- Holds the lower end of the spring that helps a drone's landing leg up.
- It stands square on a flat tab on the leg. An M3 screw comes through the tab from behind and reaches 7 mm past its face.
- The spring pulls sideways in a plane 25.5 mm above that face.
- Spring: 8 mm outside, 1.3 mm wire, with a closed eye of 5.4 mm inside at each end. It is hooked on by hand.
- Pull: 30 N with the leg down, 9 N with it up. The spring swings round the post as the leg moves, and must not slip off in flight.
- It works in wet grass. Yearly number: 4,000.

The eye has to go on by hand and then stay on. I give the post a 5 mm tip, which passes through the 5.4 mm eye, and a groove 2 mm wide with a 3.5 mm neck at 25.5 mm. The spring's pull draws the 1.3 mm wire into the groove, where a 0.75 mm step on each side keeps it. Beyond the groove 2 mm of tip remains, so the post is 28.5 mm long.

Below the tip it is 8 mm thick. At the foot, 30 N at 25.5 mm is 0.77 N m, or about 16 MPa round the threaded hole, which is easy for 6061 aluminium. The M3 thread is 9 mm deep for the 7 mm of screw.

Everything is round on one axis, so a lathe taps, necks, grooves and parts it off in one chucking. It is anodised against wet grass.

CAD program (CadQuery, mm):

```python
"""Leg spring post."""

from math import radians, tan
import cadquery as cq


def slope(angle):
    return tan(radians(angle))


PITCH = {2.5: 0.45, 3: 0.5, 4: 0.7, 6: 1, 8: 1.25}
SPRING_PLANE = 30
POST_D, POST_TIP_D, POST_TIP_L, POST_NECK, POST_GROOVE, POST_END = 8, 5, 8, 3.5, 2, 33  # the tip passes the spring's eye
CLIP_HALF = 4.5


def hole(d, depth):
    """A blind tapped hole to be cut, up from the origin."""
    core, deep = (d - PITCH[d]) / 2, depth + 3 * PITCH[d]
    return (
        cq.Workplane("XZ")
        .polyline([
            (0, 0),
            (d / 2, 0),
            (d / 2, depth),
            (core, depth),
            (core, deep),
            (0, deep + core * slope(31)),
        ])
        .close()
        .revolve(360, (0, 0, 0), (0, 1, 0))
    )


LONG_POST = POST_END - CLIP_HALF
LONG_POST_THREAD = 9
length = LONG_POST
thread = LONG_POST_THREAD

# groove for the spring's hook
groove = (
    cq.Workplane("XY", origin=(0, 0, length - POST_END + SPRING_PLANE))
    .circle(POST_D)
    .circle(POST_NECK / 2)
    .extrude(POST_GROOVE / 2, both=True)
)

post = (
    cq.Workplane("XY")
    .circle(POST_D / 2)
    .extrude(length - POST_TIP_L)
    .faces(">Z")
    .workplane()
    .circle(POST_TIP_D / 2)
    .extrude(POST_TIP_L)
    .cut(groove)
    .cut(hole(3, thread))
)

result = post
```
